Electricians reach the 230 V heater terminals and sensors of a heat press through an opening of 660 × 146 mm in its sheet-steel cover, and this part closes it. The cover is flat for 345 mm to each side of the opening's centre and for 117 mm towards the near edge. It has 2.7 mm pilot holes for 3.5 mm tapping screws at x = −250, 20 and 250 mm, y = ±85 mm from that centre. An earth wire with an M5 lug comes up at about (0, −60). The heating plate below reaches 260 °C, and the part must come off only with a tool. One goes on each of 300 presses a year.

Live terminals lie below, so the lid must be metal, earthed and screwed down. A flat plate of 1.5 mm DC01 steel does this, and no folds are needed because the cover around the opening is flat.

It measures 684 × 190 mm, so it overlaps the opening by 12 mm at the ends and 22 mm along the sides. The long sides need more because they carry the screws: at y = ±85 mm these sit 12 mm outside the opening and 10 mm from the lid's edge. The ends stay 3 mm inside the flat of the cover.

The six screw holes are 4 mm, loose enough on 3.5 mm screws to allow for small errors in the folded cover. The middle pair is 20 mm off centre, so the lid cannot go on turned end for end, with its earth point away from the wire. That point is a 5.5 mm hole at (0, −60), where a toothed washer bites through the coating. The corners are rounded to 5 mm for handling.

The model, in CadQuery:

```python
"""Hatch."""

import cadquery as cq

COVER_T = 1.5
HATCH = (684, 190)
EARTH_HATCH = (0, -60)
HATCH_SCREWS = [(x, y) for x in (-250, 20, 250) for y in (-85, 85)]

result = (
    cq.Workplane("XY")
    .box(*HATCH, COVER_T)
    .edges("|Z")
    .fillet(5)
    .cut(
        cq.Workplane("XY", origin=(0, 0, -COVER_T))
        .pushPoints([EARTH_HATCH])
        .circle(5.5 / 2)
        .extrude(2 * COVER_T)
    )
    .cut(
        cq.Workplane("XY", origin=(0, 0, -COVER_T))
        .pushPoints(HATCH_SCREWS)
        .circle(4 / 2)
        .extrude(2 * COVER_T)
    )
)
```
